Two of these go in every scale indicator, 6,000 a year. Each gives a hand knob its thread in the side of a sealed case, and the case tilts about it.

Datum is the outside face of the side wall, which is 304 stainless, 1.2 mm thick, with a 12 mm hole. The knob's M8 stud normally reaches 10 to 11 mm past the datum. It can reach 14 mm if the rubber washer between case and bracket is squeezed flat, and it must not bottom. The washer lies on the wall round the hole, so nothing may stand proud of the datum.

A firm hand pulls the part outward with about 600 N. The knob is often taken out, and the case is then splashed and wiped with detergent. No water may get in through the thread or round the part.

Water rules out a through thread, so this is a blind nut, fitted from inside the case and welded all round. It is turned from 304 bar. Free-machining 303 would cut faster, but its sulphur makes welds crack.

An 11.8 mm spigot, 1.2 mm long, fills the wall's hole and ends flush, so the washer lies flat. Behind it the body is 18 mm across. Its shoulder bears on the inside of the wall, so the knob pulls against metal and not on the weld: 600 N over 141 mm² is about 4 MPa.

The M8 thread is 14 mm deep, as far as the stud can ever reach. The 6.8 mm drilling goes to 18 mm, over three pitches further, for the tap's lead. With 23 mm of length, 5 mm of solid floor remains. A small countersink helps the stud to start.

The part in FreeCAD (millimetres):

```python
"""Pivot nut."""

import FreeCAD as App
import Part
from FreeCAD import Vector

SHEET = 1.2
THREAD = 8
PIVOT_HOLE = 8.5
NUT_D = 18
NUT_LENGTH = 23
NUT_CHAMFER = 0.5
SPIGOT_D = 11.8
NUT_THREAD, NUT_DRILLED, TAP_DRILL = 14, 18, 6.8

body = Part.makeCylinder(NUT_D / 2, NUT_LENGTH - SHEET, Vector(0, 0, -NUT_LENGTH))
bottom = [e for e in body.Edges if e.BoundBox.ZMax < -NUT_LENGTH + 0.01]
body = body.makeChamfer(NUT_CHAMFER, bottom)
spigot = Part.makeCylinder(SPIGOT_D / 2, SHEET, Vector(0, 0, -SHEET))

drilled = Part.makeCylinder(TAP_DRILL / 2, NUT_DRILLED, Vector(0, 0, -NUT_DRILLED))
thread = Part.makeCylinder(THREAD / 2, NUT_THREAD, Vector(0, 0, -NUT_THREAD))
# 90 degree countersink, as deep as its radius
countersink = Part.makeCone(0, PIVOT_HOLE / 2, PIVOT_HOLE / 2, Vector(0, 0, -PIVOT_HOLE / 2))

result = body.fuse(spigot).cut(drilled).cut(thread).cut(countersink).removeSplitter()
Part.show(result)
```
